Two braided cable bundles, 22 and 15 mm across, rise through a robot's swing axis in a steel pipe of 74 mm bore and 185 mm length, where they twist by 180° each way, slide on each other and bend over both ends. A lining is wanted for each end, 2,400 a year in all, that saves the braid from the pipe's edge and wall and leaves at least 55 mm clear. The pipe is lined first and then pushed, one end leading, through an 80 mm bore.

Braid that slides for years needs a smooth, soft surface, so the lining is nylon PA6, turned from tube.

The bundles bend at the end of the pipe. There a collar 7 mm thick covers the steel edge, and the bore opens over a 7 mm radius. The collar is 79 mm across, which still passes the 80 mm bore, so one shape serves both ends.

Behind it a sleeve runs 91 mm into the pipe. Two sleeves cover 182 of the 185 mm; the 3 mm left over lets both collars seat. The sleeve is to hold by a press fit alone, with no screw head near the cables. It measures 74.5 mm in the 74 mm bore. The 0.06 mm that grips a metal bush would be too little: nylon shrinks more than steel, by 0.005 mm across this bore for each degree, so 12 degrees below the fitting temperature the 0.06 mm would be gone and the lower lining could drop out. If creep takes half of the 0.5 mm and 30 degrees of cold another 0.15 mm, 0.1 mm is left and the sleeve still grips. The 63 mm bore leaves a wall of 5.75 mm; pressed in, it closes to about 62.5 mm, still over the 55 mm asked.

The part in CadQuery (millimetres):

```python
"""J1 pipe mouth."""

import math
import cadquery as cq

MOUTH_GRIP = 0.5  # nylon in a steel pipe: it creeps, and shrinks more than the steel in the cold
HOLLOW = 80  # through the J1 reducer
PIPE_FLANGE = (34, 6)  # wider than the pipe by; thick
PIPE_BORE, PIPE_FLARE = 74, 7
J1_LEVEL = 143  # the J1 carrier's face
TURRET_TOP = 322
J1_PIPE = TURRET_TOP - J1_LEVEL
EDGE = 0.5

collar, length = HOLLOW - 1, (J1_PIPE + PIPE_FLANGE[1]) // 2 - 1
collar_r = collar / 2
outer_r = (PIPE_BORE + MOUTH_GRIP) / 2
inner_r = collar_r - PIPE_FLARE - 1
flare_r = inner_r + PIPE_FLARE  # where the flare meets the end face
reach = PIPE_FLARE * math.sqrt(0.5)

# A profile of (radius, level) corners, turned about z
bush = (
    cq.Workplane("XZ")
    .moveTo(flare_r, -PIPE_FLARE)
    .lineTo(collar_r - EDGE, -PIPE_FLARE)
    .lineTo(collar_r, -PIPE_FLARE + EDGE)
    .lineTo(collar_r, -EDGE)
    .lineTo(collar_r - EDGE, 0)
    .lineTo(outer_r, 0)
    .lineTo(outer_r, length - EDGE)
    .lineTo(outer_r - EDGE, length)
    .lineTo(inner_r + EDGE, length)
    .lineTo(inner_r, length - EDGE)
    .lineTo(inner_r, 0)
    .threePointArc((flare_r - reach, -reach), (flare_r, -PIPE_FLARE))
    .close()
    .revolve(360, (0, 0, 0), (0, 1, 0))
)

result = bush
```
